When the water lance leans at the left end of its travel, the nozzle pokes out through an arch in the hood's end plate. A box bolted there catches the debris, and this part is the box's outer face.

Coordinates: y forward, z up, from the beam's middle. The box's rim is a 3 mm folded steel sheet with its outside on (-155, -608), (-62, -407), (195, -407), (605, -608) and outside bend radii of 6 mm. The face is welded to the rim's edge.

Below hangs an 8 mm rubber skirt, 760 mm long at the top. It must splay outward, lying 35 degrees below the horizontal. A strip behind it has four M6 threads, 220 mm apart, centred at y = 225; the skirt's edge is 14 mm from the screws. Rubble and water strike the inside all day. 25 a year.

The rim is steel sheet, so the face is 3 mm S235 as well, and the two weld without trouble. It follows the rim's outline with the same 6 mm radii at the upper corners, which leaves an even edge to weld along.

The skirt needs a seat at 35 degrees below the horizontal. I get it from the same blank by folding the lower edge outward through 55 degrees. The lip is 36 mm deep and runs the full 760 mm. It saves a separate bracket, and it stiffens the only edge that has no rim behind it.

Four 6.6 mm holes lie 20 mm from the bend and 16 mm from the lip's edge. The rubber starts 14 mm above the screws, so it stays on the flat part, clear of the bend.

The part needs one laser cut and one fold, and weighs about 3 kg.

The model, in CadQuery:

```python
"""Left side cover."""

import math
import cadquery as cq

SHEET, BEND_R = 3, 3
CLEAR = {4: 4.5, 5: 5.5, 6: 6.6, 8: 9, 10: 11, 12: 13.5, 16: 17.5, 20: 20.5}
SIDE_COVER = [(-155, -608), (-62, -407), (195, -407), (605, -608)]
SKIRT_FLARE = 35
SKIRT_LIP = 36
SIDE_SKIRT_SCREWS = (-330, -110, 110, 330)

(back, foot), front = SIDE_COVER[0], SIDE_COVER[-1][0]
middle = (back + front) / 2
bend = math.radians(90 - SKIRT_FLARE)
outer_r = SHEET + BEND_R


def on_bend(r, angle, along=0):
    """A point of the skirt's section, from the bend's axis: at the radius r, then along the tangent."""
    return (
        r * math.cos(angle) - along * math.sin(angle),
        -r * math.sin(angle) - along * math.cos(angle),
    )


face = (
    cq.Workplane("YZ")
    .polyline(SIDE_COVER)
    .close()
    .extrude(-SHEET)
    .edges("|X and >Z")
    .fillet(SHEET + BEND_R)
)

# The bend and the lip below the face
skirt = (
    cq.Workplane("XZ", origin=(-outer_r, front, foot))
    .moveTo(outer_r, 0)
    .threePointArc(on_bend(outer_r, bend / 2), on_bend(outer_r, bend))
    .lineTo(*on_bend(outer_r, bend, SKIRT_LIP))
    .lineTo(*on_bend(BEND_R, bend, SKIRT_LIP))
    .lineTo(*on_bend(BEND_R, bend))
    .threePointArc(on_bend(BEND_R, bend / 2), (BEND_R, 0))
    .close()
    .extrude(front - back)
)

# On the lip, from the face's inside; x runs along the bend and y down the lip
side_skirt_place = cq.Plane(
    origin=(-outer_r, middle, foot),
    xDir=(0, 1, 0),
    normal=(-math.cos(bend), 0, math.sin(bend)),
)
screws = (
    cq.Workplane(side_skirt_place)
    .workplane(offset=-BEND_R)
    .pushPoints([(x, SKIRT_LIP - 16) for x in SIDE_SKIRT_SCREWS])
    .circle(CLEAR[6] / 2)
    .extrude(1.5 * SHEET, both=True)
)

result = face.union(skirt).cut(screws)
```
